Bearing, oil seal housing and dial for a transformer's hand-turned tap switch.

- Datum: the shaft's axis, at the top of the steel tank cover, which is 6 mm thick with a 30.2 mm hole.
- Shaft: 15.88 mm, with an O-ring of 2.5 mm section in a groove of 12 mm diameter, 10 to 13.4 mm up.
- A collar of 22 mm on the shaft presses up against the part with 80 N, level with the cover's underside.
- The handle turns 36 mm up. It has five positions, 36° apart.
- Its 8 mm locking pin, 36 mm from the axis, reaches down to 16 mm above the cover. A seal wire goes through the pin 23 mm up.
- Opposite, a 6 mm peg at 28 mm radius reaches down to 30 mm and must stop at ±72°.
- Worst load: 250 N on the handle at 75 mm.
- A lifting lug stands 65 mm from the axis.
- Oil inside, 0.3 bar in test; weather outside.
- 300 a year.

One turned piece serves as bearing, seal housing and dial, so the dial's holes stay centred on the shaft. Mild steel lets it be welded oil-tight into the cover.

- **Spigot:** 30 mm across and 6 mm long. It fills the cover's hole, and its end face takes the collar's thrust.
- **Bore:** 16 mm, reamed. It leaves 0.12 mm for the shaft and squeezes the O-ring from 2.5 to 2 mm, a fifth. The shaft goes in from above with the O-ring on it, 12 + 2 × 2.5 = 17 mm across. A sharp upper edge, 1 mm narrower, would cut the ring, so the bore opens in a smooth lead-in cone, 18 mm across at the top and 3 mm deep.
- **Neck:** 40 mm across. It holds the dial's underside 30 mm above the cover, so the pin's tip comes out below and a hand can thread the seal wire.
- **Dial:** 90 mm across, 6 mm thick, with five 8.5 mm holes at 36° for the pin.
- **Stop:** a slot of 6.2 mm sweeps 144° for the peg. A forced handle presses 250 × 75 / 28 = 670 N on the slot's end, or 670 / (6 × 6) = 19 MPa.

Slot and holes lie on opposite sides of the dial. On the same side only 0.65 mm of metal would part them.

The part in FreeCAD (millimetres):

```python
"""Tap gland."""

from math import cos, radians, sin
import FreeCAD as App
import Part
from FreeCAD import Vector

COVER_T = 6
TAP_STEP = 36
TAP_SHAFT_D = 16
DIAL_H = 36
DIAL_PIN_R = 36
TAP_STOP_R = 28
LEAD_IN_D = 18
LEAD_IN_L = 3


def polar(r, angle):
    return Vector(r * cos(radians(angle)), r * sin(radians(angle)), 0)


def drill(shape, d, spots=(Vector(0, 0, 0),)):
    bottom = Vector(0, 0, -COVER_T - 1)
    return shape.cut([Part.makeCylinder(d / 2, DIAL_H + COVER_T + 2, spot + bottom) for spot in spots])


def arc_slot(r, start, sweep_angle, width):
    end = start + sweep_angle
    middle = start + sweep_angle / 2
    inner, outer = r - width / 2, r + width / 2
    edges = [
        Part.Arc(polar(outer, start), polar(outer, middle), polar(outer, end)).toShape(),
        Part.Arc(polar(outer, end), polar(r, end) + polar(width / 2, end + 90), polar(inner, end)).toShape(),
        Part.Arc(polar(inner, end), polar(inner, middle), polar(inner, start)).toShape(),
        Part.Arc(polar(inner, start), polar(r, start) + polar(width / 2, start - 90), polar(outer, start)).toShape(),
    ]
    return Part.Face(Part.Wire(edges))


def turned(points):
    """Revolves (r, z) points about z."""
    profile = Part.makePolygon([Vector(r, 0, z) for r, z in points + points[:1]])
    return Part.Face(profile).revolve(Vector(0, 0, 0), Vector(0, 0, 1), 360)


def tap_gland_blank():
    blank = turned([(0, -COVER_T), (15, -COVER_T), (15, 0), (20, 0), (20, DIAL_H - 6), (45, DIAL_H - 6), (45, DIAL_H), (0, DIAL_H)])
    return drill(blank, TAP_SHAFT_D)


# its dial has a hole for each tap
part = tap_gland_blank()
part = drill(part, 8.5, [polar(DIAL_PIN_R, 180 + k * TAP_STEP) for k in range(-2, 3)])
slot = arc_slot(TAP_STOP_R, -2 * TAP_STEP, 4 * TAP_STEP, 6.2)
part = part.cut(slot.translated(Vector(0, 0, DIAL_H - 6)).extrude(Vector(0, 0, 6)))
# the shaft's O-ring is squeezed in through this cone, which is smooth
part = part.cut(Part.makeCone(TAP_SHAFT_D / 2, LEAD_IN_D / 2, LEAD_IN_L, Vector(0, 0, DIAL_H - LEAD_IN_L)))

result = part.removeSplitter()
Part.show(result)
```
